- Job: make a small safety pin impossible to overlook on a satellite, and give the hand something to pull.
- Datum: the pin's axis, seen from outside, with the panel upright.
- The pin's shank is 2.45 mm in diameter, under a head of 7 mm. Between head and panel there is 1 mm.
- A screw head, 4 mm wide and 1.6 mm high, stands on the panel 7.5 mm to the right of the axis and 40.8 mm below it. Stay clear of it.
- It is handled often, must not scratch solar cells, and is removed before flight.
- 20 a year.

Red PET sheet is bright, tough and softer than glass. It is cut by laser, as the outline needs no tool.

The sheet is 0.5 mm thick, half of the gap under the head, so the pin still goes fully home. A 2.5 mm hole fits the shank, and the 7 mm head gives a ring of contact for the glue.

The tag is 12 mm wide and 45 mm long. It reaches 6 mm above the axis and hangs 39 mm below it, long enough for two fingers. The screw head limits that length: with corners rounded to 3 mm, the nearest one passes it at about 1.6 mm. The rounding also leaves no sharp points for the hand.

CAD program (FreeCAD, mm):

```python
"""Safety tag."""

import FreeCAD as App
import Part
from FreeCAD import Vector

PANEL_R = 3
JACK_BORE_D = 2.5
TAG_W, TAG_L, TAG_T = 12, 45, 0.5

tag = Part.makeBox(TAG_W, TAG_L, TAG_T, Vector(-TAG_W / 2, TAG_W / 2 - TAG_L, 0))
corners = [e for e in tag.Edges if e.BoundBox.ZLength > TAG_T / 2]
tag = tag.makeFillet(PANEL_R, corners)
tag = tag.cut(Part.makeCylinder(JACK_BORE_D / 2, TAG_T + 2, Vector(0, 0, -1)))

result = tag
Part.show(result)
```
